- A window in a toy's chest that spreads the light of one blue LED and holds that LED.
- Datum: the centre of the opening on the outer skin, with depth measured inward.
- Opening: 14.3 mm across, and 13.1 mm long in the middle, narrowing to 11.1 mm at the sides. The seam of two body shells runs lengthwise through it.
- The curved skin is cleared from 3.4 mm depth inward. Ribs stand behind it at 4.7 mm depth, from 3.6 mm either side of centre along the length.
- LED: 3 mm across, on the centre line, facing out.
- A child may press on it or pick at it; it must not come out.
- 100,000 a year.

Light has to pass, so the lens is clear ABS, injection moulded. The cavity has a fine matt finish where it forms the face, which spreads the light; a polished flat face would show the LED as one bright dot.

It can be trapped as the two shells close. A flange 14 x 16 mm and 1.2 mm thick lies from 3.4 to 4.6 mm depth: too long for the opening, and 0.1 mm in front of the ribs. Neither a push nor a pull moves it far, and no screw shows. The gate sits on this flange, out of sight.

The body tapers toward its sides with the opening and stands 0.8 mm out of the skin, with a rolled edge that gives nails little to catch. Behind the face it is hollowed to leave 1.6 mm, as a solid block would sink and cool slowly. A 5.2 mm post in the hollow has a 3.1 mm bore for the LED. The bore is 0.1 mm wider than the LED, so a drop of glue holds it there. The post passes between the ribs with 1 mm to spare on each side.

The part in build123d (millimetres):

```python
"""Chest lens. The light leaves toward -z.

z = 0 is the front of the flange, at 3.4 mm depth, so the datum on the skin is at z = -3.4. The length runs along y.
"""

import math
from build123d import *

SIDE = Plane.YZ
FLOOR = Plane.XY
DRAFT, RIB_DRAFT = 3, 0.6
LENS_HALF = 7
LENS_LENGTH = 13
LENS_FLANGE = 1.2
LENS_SOCKET = 2.6


def slope(degrees):
    return math.tan(math.radians(degrees))


def box(u0, v0, u1, v1, s=0):
    return [(u0, v0, s), (u1, v0, s), (u1, v1, s), (u0, v1, s)]


def symmetric(half):
    return [*half, *((-p[0], *p[1:]) for p in reversed(half) if p[0])]


def ring(corners, height=0, inset=0, plane=SIDE, rise=0):
    """The corners in space, moved in by inset; rise tips them along v."""
    flat = [Vector(c[0], c[1]) for c in corners]
    ways = [b - a for a, b in zip(flat, flat[1:] + flat[:1])]
    hand = math.copysign(1, sum(p.cross(w).Z for p, w in zip(flat, ways)))
    inward = [Vector(-w.Y, w.X).normalized() * hand for w in ways]
    moved = [p + (inward[k - 1] + inward[k]) * (inset / (1 + inward[k - 1].dot(inward[k]))) for k, p in enumerate(flat)]
    return [plane.origin + plane.x_dir * p.X + plane.y_dir * p.Y + plane.z_dir * (height + rise * p.Y) for p in moved]


def rounding(corners):
    """For each corner, the shares of the side before and the side after that its rounding takes."""
    share = lambda c, other: 0 if len(c) < 3 else 0.5 if c[2] > 0.42 * math.dist(c[:2], other[:2]) else c[2] / math.dist(c[:2], other[:2])
    return [(share(c, corners[k - 1]), share(c, corners[(k + 1) % len(corners)])) for k, c in enumerate(corners)]


def curves(points, shares):
    """The poles of each side and each rounded corner of a ring."""
    poles = []
    for k, b in enumerate(points):
        a, c, (before, after), next_before = points[k - 1], points[(k + 1) % len(points)], shares[k], shares[(k + 1) % len(points)][0]
        if after:
            poles.append([b + (a - b) * before, b, b + (c - b) * after])
        if after + next_before < 0.999:
            poles.append([b + (c - b) * after, c + (b - c) * next_before])
    return poles


def flat_face(poles):
    return Face(Wire([Edge.make_line(*p) if len(p) == 2 else Edge.make_bezier(*p) for p in poles]))


def lofted(spans, shares):
    """A solid whose spans each run from their first ring to their last, steered by the rings between."""
    spans = [[curves(r, shares) for r in span] for span in spans]
    faces = [flat_face(spans[0][0]), flat_face(spans[-1][-1])]
    for net in (net for span in spans for net in zip(*span)):
        straight = len(net) == len(net[0]) == 2
        faces.append(Face(Wire.make_polygon([*net[0], *reversed(net[1])])) if straight else Face.make_bezier_surface(net))
    return Solid(Shell(faces))


def plate(corners, start, end, draft=RIB_DRAFT, inset=0, plane=SIDE):
    """The outline at start, drawn to end and narrowing by the draft."""
    if not draft:
        return Solid.extrude(flat_face(curves(ring(corners, start, inset, plane), rounding(corners))), plane.z_dir * (end - start))
    return lofted([[ring(corners, start, inset, plane), ring(corners, end, inset + abs(end - start) * slope(draft), plane)]], rounding(corners))


def crown(corners, start, end, edge, wall=0, plane=SIDE, rise=0, full=0.75):
    way = math.copysign(1, end - start)
    high, roll = abs(end - start) - wall, max(edge - 0.6 * wall, 0.5 * edge)
    guide = [(0, 0), (full * high, full * high * slope(DRAFT)),
             (high - 0.25 * min(roll, high * (1 - full)), 0.35 * roll + 0.65 * high * slope(DRAFT)), (high, roll + high * slope(DRAFT) / 2)]
    return [ring(corners, start + way * h, wall + i, plane, rise * h / high) for h, i in guide]


def dome(corners, *sizes, **more):
    """A drafted body from start to end whose top rolls in by edge; with wall, the room inside it, open at start."""
    return lofted([crown(corners, *sizes, **more)], rounding(corners))


def post(at, d, start, end, draft=RIB_DRAFT, plane=SIDE):
    """A round of diameter d at start, narrowing toward end by the draft."""
    base = Plane(plane.from_local_coords((*at, start)), plane.x_dir, plane.z_dir * math.copysign(1, end - start))
    length = abs(end - start)
    return Solid.make_cone(d / 2, d / 2 - length * slope(draft), length, base) if draft else Solid.make_cylinder(d / 2, length, base)


with BuildPart() as lens:
    add(dome(symmetric([(LENS_HALF, -LENS_LENGTH / 2 + 1.3, 1.5), (LENS_HALF, LENS_LENGTH / 2 - 1.3, 1.5),
                        (0, LENS_LENGTH / 2 - 0.1)]) + [(0, 0.1 - LENS_LENGTH / 2)], 0, -4.2, 1.6, plane=FLOOR))
    with BuildSketch():  # flange
        RectangleRounded(2 * LENS_HALF, LENS_LENGTH + 3, 3)
    extrude(amount=LENS_FLANGE)
    add(plate(box(1.9 - LENS_HALF, 2.4 - LENS_LENGTH / 2, LENS_HALF - 1.9, LENS_LENGTH / 2 - 2.4, 1), LENS_FLANGE, -2.6, 6, plane=FLOOR),
        mode=Mode.SUBTRACT)
    add(post((0, 0), 5.2, LENS_SOCKET, -2.8, -1, FLOOR))
    add(post((0, 0), 3.1, LENS_SOCKET, -2.6, 0, FLOOR), mode=Mode.SUBTRACT)  # seat of a 3 mm LED

result = lens.part
```
